Eight cables and hoses, together about 15 mm across, rise through a robot's hollow turning shaft into its turret. They twist as the turret swings 160° either way, and need about 0.3 m of free length for that. A clamp in the base holds them some 250 mm of line below the turret floor's upper face. Please carry their protected path upward and give them a second fixed point.

From the floor's upper face: the floor has a 20 mm bore, 5 mm deep. Below it, at 5.2 mm, ends the shaft with its 18 mm bore. The second fixed point is a rubber grommet made for an 18 mm bore, with a 22 mm lip. Inside the turret, other parts stay at least 13 mm from the axis. The only load is the cables' twist. We build 1,500 robots a year.

The free length decides the height. The lines have about 250 mm below the floor's upper face, so a tube that stands 46 mm above it brings them to nearly 0.3 m.

The bore is 18 mm, the same as the shaft's, so the path has no step in size and the grommet fits the top. Both ends of the bore are chamfered.

Outside, the tube is 22 mm across, level with the grommet's lip and inside the 13 mm radius. Its foot is turned down to 20.04 mm and pressed into the floor's 20 mm bore until the shoulder sits on the floor. The foot is 4.8 mm long and ends 0.4 mm above the shaft.

The twist is a small load, so a press fit holds without screws. The part is turned from 6061 tube, which leaves little metal to remove.

The part in OpenSCAD (millimetres):

```openscad
// Harness tube.
// Carries the turning shaft's bore on upward, so that the lines have that length more to twist in.
// Heights count from the robot's underside, which puts the floor's upper face at 119.

$fn = 96;

LEAD = 0.3;
TIGHT = 0.02;
J1_BORE = 18;
TUBE_D = 22;
TUBE_SEAT = 20;
TUBE_TOP = 165;
FLOOR_Z = [111, 119];

// Revolves a half section of [diameter, height] points about z.
module spin(points) {
    rotate_extrude() polygon([for (p = points) [p[0] / 2, p[1]]]);
}

module harness_tube() {
    low = FLOOR_Z[0] + 3.2;
    seat = TUBE_SEAT + 2 * TIGHT;
    spin([
        // shaft, with its outer corners chamfered
        [seat - 2 * LEAD, low],
        [seat, low + LEAD],
        [seat, FLOOR_Z[1]],
        [TUBE_D - 2 * LEAD, FLOOR_Z[1]],
        [TUBE_D, FLOOR_Z[1] + LEAD],
        [TUBE_D, TUBE_TOP - LEAD],
        [TUBE_D - 2 * LEAD, TUBE_TOP],
        // bore, with lead-ins at its two ends
        [J1_BORE + 2 * LEAD, TUBE_TOP],
        [J1_BORE, TUBE_TOP - LEAD],
        [J1_BORE, low + LEAD],
        [J1_BORE + 2 * LEAD, low],
    ]);
}

harness_tube();
```
